- Left rear corner of a media cabinet for heated rooms; takes about 500 N to a foot. 600 a year.
- Datum: axis at the bottom end; x outward, y forward, z up, mm.
- Long rails stop at x −24. Tenons 8 thick, 22 long, centred on y −7, at z 23–43 and 316–333.
- End rails, 48 thick, stop at y 24. Tenons 16 thick, 22 long, on x 0, at z 23–60, 302–366 and 668–686.
- Slide bearer stops at y 24: tenon 8 thick, 22 long, on x −13, z 161–198.
- End panel: x 12.2–18.2, z 56–306, 8 deep past y 24.
- Foot's insert: 11 diameter, 18 long, on the axis from z 0.
- Backs lie flush with y −24 and reach x −4.5: 6 thick below z 352, 16 above. Screws at x −14, 19 into the post: z 98, 258; 399, 519, 639.
- Cabinet top rests at z 686.

The load is small: 500 N over some 1,600 mm² at the waist joints is 0.3 MPa. The joints decide the shape. I make the post from 48 mm square maple, flush with the end rails, moulded and then cut on the router. That leaves the mortises' ends round, so a hollow chisel squares them.

Mortises are 22.5 mm deep, which leaves 4.4 mm of wood between those from the two faces. They have square ends, so tenons bear on all four sides, 0.2 mm of room for glue and a 1 mm lead-in. The top one runs out at the end, where the cabinet top covers it. The lowest start 4.9 mm above the insert's hole.

At the rear, a 20 mm wide rebate runs the full height, 6 mm deep, and steps to 16 mm for the framed back. Its width leaves the backs 0.5 mm of room. Pilot holes of 2.8 mm stand in the middle of its floor. The panel's groove is 6.4 mm wide, to accept sheet at its thickest.

CAD program (CadQuery, mm):

```python
"""Left rear post."""

import cadquery as cq

HEIGHT, WIDTH = 760, 1390
DEPTH = 450
POST, FRAME_T = 48, 22
FOOT_H = 52
EASE = 1.5  # radius on the long edges of moulded stock
FIT = 0.2  # room for glue
SLACK = 0.5  # under tenons and behind panels' edges
SHEET_FIT = 0.4  # room for a sheet at its thickest: plywood 6 to EN 315
GROOVE = 8  # how far a panel enters its frame
PLY = 6  # end panels, and the lower back where it lies on the post
PLY_GROOVE = PLY + SHEET_FIT
TOP_T = 22
SHELF_Z = 404
OPEN_Z = 99
OPEN_H = 265
RAIL_H, TOP_RAIL_H, SILL_H = 25, 22, 18
END_WAIST_H, END_BOTTOM_H, BEARER_H = 72, 64, 45
POST_X, POST_H = (WIDTH - POST) / 2, HEIGHT - TOP_T - FOOT_H
SPAN, END_SPAN = WIDTH - 2 * POST, DEPTH - 2 * POST
UNDER_TOP = HEIGHT - TOP_T
MID_Z = OPEN_Z + OPEN_H / 2
PILOT = 2.8
PILOT_DEPTH = 19.5
BACK_SCREWS_Z = (150, 310)
STILE_SCREWS = (-120, 0, 120)
BACK_T, REBATE_W, REBATE_R = 16, 20, 6
BAY_H = UNDER_TOP - SHELF_Z
BACK_H = BAY_H - SLACK
REBATE_X = (SPAN + REBATE_W) / 2
TENON = 8
WIDE_TENON = 16
REACH = 22
SHOULDER, LEAD_IN = 4, 1
OVER_INSERT = 23  # a lower shoulder that keeps the bottom rails' mortises clear of the feet's inserts


class Rail:
    def __init__(self, length, thick, high, tenon, reach, under, over, z):
        self.length, self.thick, self.high = length, thick, high
        self.tenon, self.reach = tenon, reach
        self.under, self.over, self.z = under, over, z


TOP_RAIL = Rail(SPAN, FRAME_T, TOP_RAIL_H, TENON, REACH, SHOULDER, 0, UNDER_TOP - TOP_RAIL_H)
WAIST_RAIL = Rail(SPAN, FRAME_T, RAIL_H, TENON, REACH, SHOULDER, SHOULDER, OPEN_Z + OPEN_H)
BOTTOM_RAIL = Rail(SPAN, FRAME_T, OPEN_Z - FOOT_H, TENON, REACH, OVER_INSERT, SHOULDER, FOOT_H)
END_TOP_RAIL = Rail(END_SPAN, POST, TOP_RAIL_H, WIDE_TENON, REACH, SHOULDER, 0, TOP_RAIL.z)
END_WAIST_RAIL = Rail(END_SPAN, POST, END_WAIST_H, WIDE_TENON, REACH, SHOULDER, SHOULDER, SHELF_Z + SILL_H - END_WAIST_H)
END_BOTTOM_RAIL = Rail(END_SPAN, POST, END_BOTTOM_H, WIDE_TENON, REACH, OVER_INSERT, SHOULDER, FOOT_H)
BEARER = Rail(END_SPAN, FRAME_T, BEARER_H, TENON, REACH, SHOULDER, SHOULDER, MID_Z - BEARER_H / 2)
FLUSH = (POST - FRAME_T) / 2  # a rail that is flush with one face of a post
PANEL_OUT, PANEL_Z = 15, END_BOTTOM_RAIL.z + END_BOTTOM_RAIL.high - GROOVE
PANEL_H = END_WAIST_RAIL.z + GROOVE - PANEL_Z
INSERT_D = 11
INSERT_L = 18


def mortise_size(r):
    return r.high - r.under - r.over + FIT, r.tenon + FIT, r.reach + SLACK


def mortise(r, x, y, inward):
    """Square-ended, so that each rail's tenon bears on all four sides; the mouth has a lead-in."""
    long, wide, deep = mortise_size(r)
    z = r.z + (r.under + r.high - r.over) / 2 - FOOT_H
    mouth = cq.Plane(origin=(x, y, z), xDir=(0, 0, 1), normal=inward)
    walls = cq.Workplane(mouth).rect(long, wide).extrude(deep)
    lead = cq.Workplane(mouth).rect(long + 2 * LEAD_IN, wide + 2 * LEAD_IN).extrude(LEAD_IN, taper=45)
    return walls.union(lead)


END_MORTISES = [(END_BOTTOM_RAIL, 0), (END_WAIST_RAIL, 0), (END_TOP_RAIL, 0), (BEARER, FLUSH)]  # rail and x
REBATES = [(PLY, -POST), (BACK_T, SHELF_Z - FOOT_H - REBATE_R)]  # depth and lower end: lower back, framed back


def pilots(x, y, heights):
    """Screw holes that enter the post from the -y side."""
    return (
        cq.Workplane("XZ", origin=(x, y, 0))
        .pushPoints([(0, z) for z in heights])
        .circle(PILOT / 2)
        .extrude(-PILOT_DEPTH)
    )


def make_right_rear_post():
    """The long rails enter its +x face, the end frame its +y face."""
    post = cq.Workplane("XY").box(POST, POST, POST_H, centered=(True, True, False)).edges("|Z").fillet(EASE)
    for r in (BOTTOM_RAIL, WAIST_RAIL):
        post = post.cut(mortise(r, POST / 2, PLY - FLUSH, (-1, 0, 0)))
    for r, x in END_MORTISES:
        post = post.cut(mortise(r, x, POST / 2, (0, -1, 0)))

    panel_groove = (
        cq.Workplane("XZ", origin=(-PANEL_OUT, POST / 2, PANEL_Z - FOOT_H + PANEL_H / 2))
        .slot2D(PANEL_H + PLY_GROOVE, PLY_GROOVE, 90)
        .extrude(GROOVE + SLACK)
    )
    insert = cq.Workplane("XY").circle((INSERT_D + FIT) / 2).extrude(INSERT_L)
    post = post.cut(panel_groove).cut(insert)

    for depth, low in REBATES:
        rebate = (
            cq.Workplane("XZ", origin=(POST / 2, -POST / 2, low + POST_H))
            .rect(2 * REBATE_W, 2 * POST_H)
            .extrude(-depth)
            .edges("|Y")
            .fillet(REBATE_R)
        )
        post = post.cut(rebate)

    x = POST_X - REBATE_X
    post = post.cut(pilots(x, PLY - POST / 2, [z - FOOT_H for z in BACK_SCREWS_Z]))
    return post.cut(pilots(x, BACK_T - POST / 2, [SHELF_Z - FOOT_H + BACK_H / 2 + z for z in STILE_SCREWS]))


result = make_right_rear_post().mirror("YZ")
```
